Two equal half rings hold each large seam of a robot arm together. Design the half; an arm has three such seams, so 24,000 halves are needed a year.

- Datum: the plane where the two coupled faces meet. On each side is a lip of 59 mm radius, 2.7 mm thick at its edge, whose back slopes at 15° down to a neck of 55.5 mm radius. Shoulders stand at ±6 mm.
- The pair must press the faces together so hard that friction alone holds 555 N m of twist; the faces touch from 41 to 59 mm radius.
- A rubber band goes over the closed pair and needs a round seat 145 mm across.
- A mechanic opens and closes it with a hand key from outside, many times in its life.

A V groove turns a small pull round the ring into a large push on the faces. The ring is turned and split, in 7075-T6 for its strength.

Its flanks slope at 15° like the lips. The groove's floor lies 0.5 mm clear of them, so only the flanks bear, and 3.2 mm between the halves leaves travel to tighten. Each half has a screw hole at one end and an M5 thread at the other, so one shape serves both. An M5x25 screw gets 7.4 mm of thread.

At 6 N m each screw pulls about 6 kN. With friction of 0.15 the faces are pressed with some 43 kN, and faces and flanks together hold 2 x 0.15 x 43 x 50 = 650 N m, to be tested. The screws stand at 65 mm, outside the groove, in pockets open to the outside for the key. About 3 mm of metal stays behind each pocket, whose bottom edge is rounded. The ring is 11.2 mm wide, inside the 12 mm room.

The part in build123d (millimetres):

```python
"""Large clamp."""

import math
from types import SimpleNamespace
from build123d import *

PITCH = {2.5: 0.45, 3: 0.5, 4: 0.7, 5: 0.8, 6: 1.0, 8: 1.25, 10: 1.5}
TAP_DRILL = {2.5: 2.05, 3: 2.5, 4: 3.3, 5: 4.2, 6: 5.0, 8: 6.8, 10: 8.5}
CLEAR = {2.5: 2.9, 3: 3.4, 4: 4.5, 5: 5.5, 6: 6.6, 8: 8.5, 10: 11}
HEAD = {2.5: 4.5, 3: 5.5, 4: 7, 5: 8.5, 6: 10, 8: 13, 10: 16}
RUN_OUT = 3  # pitches of drilled hole under a blind thread
LEAD = 0.5  # lead-in chamfer
PLAY = 0.02  # a side, off a spigot; some take half or twice as much
R6 = {10: 0.024, 18: 0.029, 30: 0.035}  # ISO 286, up to that size: the middle of r6
CLIP_GROOVE_W = 1.1
CLIP_LAND = 1
LIP = 2.7
LIP_H = 3.5
LIP_ANGLE = 15
CLAMP_W, CLAMP_GAP, CLAMP_THREAD, CLAMP_HEAD_ROOM, CLAMP_FILLET = 11.2, 3.175, 9, 1.1, 0.762
SLIDE_H = 2.7
SLIDE_GAP = 0.3
SLIDE_RECESS = 1.7
GUIDE_L = 10
BEARING_W, BEARING_RELIEF, SEAL_W, WAVE_H = 7, 0.5, 4, 0.8
WASHER_T = 1.5
STAR_T = 1.52
TOOTH_H = 4
GUARD_W, GUARD_H = 7, 13  # the rear plate's wall round the brake: it guides the pin and carries the read heads
RING_H = 4
READER_H = 5
POST_H = 28


def joint_size(**given):
    """A joint stands along z: cap up, output down, side port along +x, origin where the two axes cross."""
    s = SimpleNamespace(**given)
    s.port_r, s.band_r, s.collar_r, s.recess_r = s.r - 1.5, s.r - 1, s.r - 3.7, s.r - 1.5
    s.seat_r = s.band_r - s.band_t
    s.spigot_r = s.pilot_r - 2 * PLAY
    if s.clamped:
        s.neck_r = s.lip_r - LIP_H
    s.cap_screw_r = s.r - 6.5
    s.pitch_r = s.gear * 1.27
    s.collar_z = -s.out + s.band / 2
    s.slide_z = s.collar_z + SLIDE_GAP
    s.mouth_z = s.slide_z + SLIDE_H - SLIDE_RECESS
    s.face_z = -s.out + s.flange_t
    s.end_z = -s.out - s.spigot
    s.head_z = s.face_z - s.flange_grip
    s.cam_z = s.face_z + 3
    s.seat_z = s.face_z + s.gear_l
    s.front_z = s.seat_z + SEAL_W + 1 + BEARING_RELIEF
    s.stack_z = s.front_z + BEARING_W + 1.5
    s.pot_z = s.stack_z + s.stack + s.winding + 1
    s.plate_z = s.pot_z + s.plate_t
    s.rear_z = s.plate_z - 1.2 - WAVE_H - BEARING_W
    s.brake_z = s.plate_z + 3
    s.star_z = s.brake_z + WASHER_T
    s.disc_z = s.star_z + STAR_T + WASHER_T
    s.ring_z = s.plate_z + GUARD_H + 0.5
    s.guide_z = s.ring_z - 1 - GUIDE_L  # below the motor's encoder ring, whose press would close the bush
    s.clip_z = s.ring_z + READER_H + RING_H
    s.board_z = s.plate_z + POST_H
    s.tube_z = s.end_z + 1.5
    s.tube_l = s.clip_z + CLIP_GROOVE_W + CLIP_LAND - s.tube_z
    s.plate_r, s.guard_r, s.lining_r = s.plate_screws_r + s.plate_m / 2 + 2.2, s.star_r + 1, s.star_r - TOOTH_H
    s.solenoid_r, s.reader_r = s.guard_r + GUARD_W + 0.5, s.ring_r + 0.4
    s.motor_ring_d, s.output_ring_d = s.thread - 2, s.guide - 1
    s.motor_seat_d, s.output_seat_d = (d + next(over for size, over in R6.items() if d <= size) for d in (s.motor_ring_d, s.output_ring_d))
    s.lead_r = (s.gap_r + s.stator_r) / 2
    return s


LARGE_BOARD = SimpleNamespace(name="Large", r=48, hole_r=10.5, post_r=41, port_x=42, tube_x=-15, way=9, cooled=True, encoder_plugs=(288, 316, 130),
                              motor_y=34, motor_blade=6.3, motor_amps=20, pitch=5, plug_w=11, plug_h=18, motor_d=4.5)
LARGE = joint_size(
    name="Large", r=75, wall=4, out=88, port=88, band=12, band_t=1.5, clamped=True, pilot_r=41, blend=6, fill_round=6,
    rim_z=58.5, rim_slant=16, top_z=89, top_slant=4, cap_round=10, cap_wall=3, cap_screws=(30, 90, 150, 210, 270, 330),
    gear=32, gear_r=71, gear_l=42, gear_step=15, gear_bolts_r=66, output_r=55, output_bolts_r=50, cam_w=18, m=5, gear_screw=35, flange_screw=16,
    flange_t=12, flange_grip=6.5, pocket=(19, 36), web=6, gear_ring=10, stator_r=47, gap_r=30, stack=31, winding=6, plate_t=6, plate_screws_r=52, plate_m=4,
    bearing=(30, 42), seal=37, nose=(25, 32), cam_d=28, rotor_d=36, thread=25, bore=19.844, tube=(19.05, 2.11), guide=18, star_r=24, ring_r=22, board=LARGE_BOARD,
    output_bolts=16, disc_t=0.8, disc_free=1.9, disc_h=1.1, spigot=8, lip_r=59, clamp_m=5, clamp_screw=25, clamp_screw_r=65, clamp_seat=16)
DOWN = (Align.CENTER, Align.CENTER, Align.MAX)


def tan(degrees):
    return math.tan(math.radians(degrees))


def corner_points(points):
    """An outline with its corners cut: each point, and the middle of the arc that leads to it, if any.
    A third number at a corner is its radius or, if negative, its chamfer."""
    out = []
    for k, p in enumerate(points):
        here = Vector(*p[:2])
        if len(p) == 2:
            out.append((here, None))
            continue
        back, on = ((Vector(*q[:2]) - here).normalized() for q in (points[k - 1], points[(k + 1) % len(points)]))
        half = math.radians(back.get_angle(on)) / 2
        setback = p[2] / math.tan(half) if p[2] > 0 else -p[2]
        middle = here + (back + on).normalized() * p[2] * (1 / math.sin(half) - 1) if p[2] > 0 else None
        out += [(here + back * setback, None), (here + on * setback, middle)]
    return out


def section(points, plane=Plane.XZ):
    path = corner_points(points)
    with BuildSketch(plane) as sketch:
        with BuildLine():
            for (start, _), (end, middle) in zip(path, path[1:] + path[:1]):
                if middle is not None:
                    ThreePointArc(start, middle, end)
                elif (end - start).length > 1e-6:
                    Line(start, end)
        make_face()
    return sketch.sketch


def bore(places, d, depth):
    with Locations(*places):
        Cylinder(d / 2, depth, align=DOWN, mode=Mode.SUBTRACT)


def tap(places, m, depth):
    bore(places, TAP_DRILL[m], depth + RUN_OUT * PITCH[m])
    bore(places, m, depth)


def clamp_outline(s):
    inner, floor, half = s.neck_r + 0.8, s.lip_r + 0.5, CLAMP_W / 2
    wide, narrow = LIP + (LIP_H - 0.8) * tan(LIP_ANGLE), LIP - 0.5 * tan(LIP_ANGLE)
    return [(inner, -half), (s.seat_r, -half, -LEAD), (s.seat_r, half, -LEAD), (inner, half), (inner, wide), (floor, narrow), (floor, -narrow), (inner, -wide)]


def clamp_screw(s, y, side=1):
    return Pos(side * s.clamp_screw_r, y, 0) * Rot(-90 * side, 0, 0)


s = LARGE

with BuildPart() as pocket:
    with BuildSketch(Plane(clamp_screw(s, s.clamp_seat))):
        with Locations((5, 0)):
            SlotCenterToCenter(10, HEAD[s.clamp_m] + CLAMP_HEAD_ROOM)
    extrude(amount=s.r)
    fillet(pocket.faces().sort_by(Axis.Y)[0].edges(), CLAMP_FILLET)
with BuildPart() as piece:
    revolve(section(clamp_outline(s)), Axis.Z, 180)
    split(bisect_by=Plane.XZ.offset(-CLAMP_GAP / 2), keep=Keep.BOTTOM)
    bore([clamp_screw(s, s.clamp_seat)], CLEAR[s.clamp_m], s.clamp_seat)
    add(pocket.part, mode=Mode.SUBTRACT)
    tap([clamp_screw(s, CLAMP_GAP / 2, -1)], s.clamp_m, CLAMP_THREAD)

result = piece.part
```
